- Supports the far end of a lead screw and stops the nut's carrier at the end of its travel. Two axes use it, one block each, so 600 a year.
- Datum: the screw's axis; the mounting surface is 22 mm below it.
- Screw end: 6 mm journal, 8 mm long, in a 686 ball bearing (6 × 13 × 5 mm) on the side facing the motor. The journal's tip runs 2 mm past the bearing. Thrust is taken at the motor.
- Mounting surface: holes for two M3 screws from below, 8 mm either side of the axis.
- Stop: a rubber buffer, 10 mm across with an M4 stud, level with the axis and 17 mm to one side. The side differs between the two axes.
- Load: 125 N on the buffer when the motor stalls.
- Room: on one axis a moving tray passes 12 mm above the screw's axis. On both, the plate that the nut moves passes 23 mm to the side of the screw's axis, away from the buffer.

A bearing seat square to a foot calls for a milled block. I use 6061, machined from both sides, with the foot's threads drilled in a jig, and anodise it.

It is 10 mm thick. The bearing is pressed into a seat 5 mm deep, against a shoulder left by an 11 mm through hole, which also clears the journal's tip. The top ends 10 mm above the axis: that leaves 3.5 mm of wall over the bearing and 2 mm below the passing tray.

The block is 44 mm wide, with an M4 hole 17 mm out on each side. Only one takes a buffer, but with both the same block fits either axis. The side without a buffer clears the moving plate by 1 mm.

A stall tips the block with 125 × 22 = 2,750 N·mm. The foot's screws sit at mid-thickness, 5 mm from the edge it tips over, so each pulls 275 N. M3 carries that easily; its threads are 9 mm deep.

CAD program (CadQuery, mm):

```python
"""End block. The screw's axis is the z axis, with the motor toward +z; y points up, and the foot lies at y = -22."""

from math import radians, tan
import cadquery as cq

SIDES = (-1, 1)

PITCH = {2.5: 0.45, 3: 0.5, 4: 0.7, 5: 0.8, 20.32: 0.706}
PRESS = 0.02  # the bearing's seat is bored half so much under
LEAD_IN = 0.4
AXIS_H, MOUNT_T, MOUNT_HALF, MOUNT_SCREW = 22, 10, 22, 8  # the axis above the foot, thickness, half the width, and the foot's screws from the axis
END_TOP = 10
BUFFER_U = 17
MOUNT_FEET = [(s * MOUNT_SCREW, -AXIS_H, MOUNT_T / 2) for s in SIDES]


def tap(place, size, depth):
    """A blind thread going up from the foot, drilled three pitches deeper. Ends in the drill's point."""
    r = round(size - PITCH[size], 1) / 2
    drilled = depth + 3 * PITCH[size]
    return (
        cq.Workplane("XY", origin=place)
        .polyline([
            (0, 0),
            (size / 2, 0),
            (size / 2, depth),
            (r, depth),
            (r, drilled),
            (0, drilled + r / tan(radians(59))),
        ])
        .close()
        .revolve(360, (0, 0), (0, 1))
    )


t = MOUNT_T
block = (
    cq.Workplane("XY")
    .box(2 * MOUNT_HALF, AXIS_H + END_TOP, t, centered=(True, False, False))
    .translate((0, -AXIS_H, 0))
    .edges("|Z")
    .fillet(2)
    .faces(">Z")
    .workplane(origin=(0, 0, t))
    .cboreHole(11, 13 - PRESS / 2, 5)  # bearing 686
    .faces(">Z")
    .edges(cq.selectors.RadiusNthSelector(-1))
    .chamfer(LEAD_IN)
    .faces(">Z")
    .workplane(origin=(0, 0, t))
    .pushPoints([(s * BUFFER_U, 0) for s in SIDES])
    .hole(4)
)
for foot in MOUNT_FEET:
    block = block.cut(tap(foot, 3, 9))

result = block
```
